On the front of a veneered MDF cabinet door, a relief of four arches is built up from oak, and this part closes the arches at the top. It lies in a recess 452 mm wide and 6 mm deep, bounded above and at both ends by the door's edging. From the door's centreline, three bars 32 mm wide at x = 0 and ±106 mm, and two outer ones that run from x = ±196 mm to the edging, come up from below and end 67 mm under the upper edging. Their edges facing the openings carry 3 mm, 45 degree bevels. The room's humidity swings with the seasons, and solid oak glued to MDF should measure no more than 75 mm across its grain. 6,000 a year.

The bars leave four openings 74 mm wide, so a half circle of 37 mm radius joins each pair of edges without a kink. Above the crowns 30 mm of oak remains, as wide as the outer bars.

That makes the part 66.9 mm high, within the 75 mm limit, with the grain along its 451.8 mm length. It can therefore be one piece of oak across all four arches, with no joints at the crowns. Length and height have 0.1 mm of play at each edging.

The lower edge is cut on the line where the half circles begin. There the legs are exactly as wide as the bars below, and the bars can stay straight. A 3 mm bevel follows each arch and runs on into theirs. Outline and bevel are routed from the front in planed oak, 6 mm thick.

CAD program (FreeCAD, mm):

```python
"""Arch facing."""

import FreeCAD as App
import Part
from FreeCAD import Vector

WIDTH = 1410
CASE_H = 555
BOARD = 15
INNER_W, INNER_H = WIDTH - 2 * BOARD, CASE_H - 2 * BOARD
EDGING = 2                                        # each board is cut this much smaller at an edged side
FIT = 0.2                                         # play of what is glued into a housing
GAP = 3
DOOR_W = (INNER_W - 4 * GAP) / 3
DOOR_H = INNER_H - 2 * GAP
FACING_T = 6
SLAB_W = DOOR_W - 2 * EDGING
SLAB_H = DOOR_H - 2 * EDGING
ARCHES = 4
ARCH_MARGIN, ARCH_BEVEL = 32, 3
ARCH_PITCH = (DOOR_W - ARCH_MARGIN) / ARCHES
ARCH_W, ARCH_H = ARCH_PITCH - ARCH_MARGIN, DOOR_H - 2 * ARCH_MARGIN
ARCH_SPRING = (ARCH_H - ARCH_W) / 2

z = ARCH_SPRING
width = SLAB_W - FIT

result = Part.makeBox(width, FACING_T, (SLAB_H - FIT) / 2 - z, Vector(-width / 2, 0, z))
for i in range(ARCHES):
    centre = Vector((i - (ARCHES - 1) / 2) * ARCH_PITCH, 0, z)
    result = result.cut(Part.makeCylinder(ARCH_W / 2, FACING_T, centre, Vector(0, 1, 0)))
    result = result.cut(Part.makeCone(ARCH_W / 2 + ARCH_BEVEL, ARCH_W / 2, ARCH_BEVEL, centre, Vector(0, 1, 0)))
result = result.removeSplitter()

Part.show(result)
```
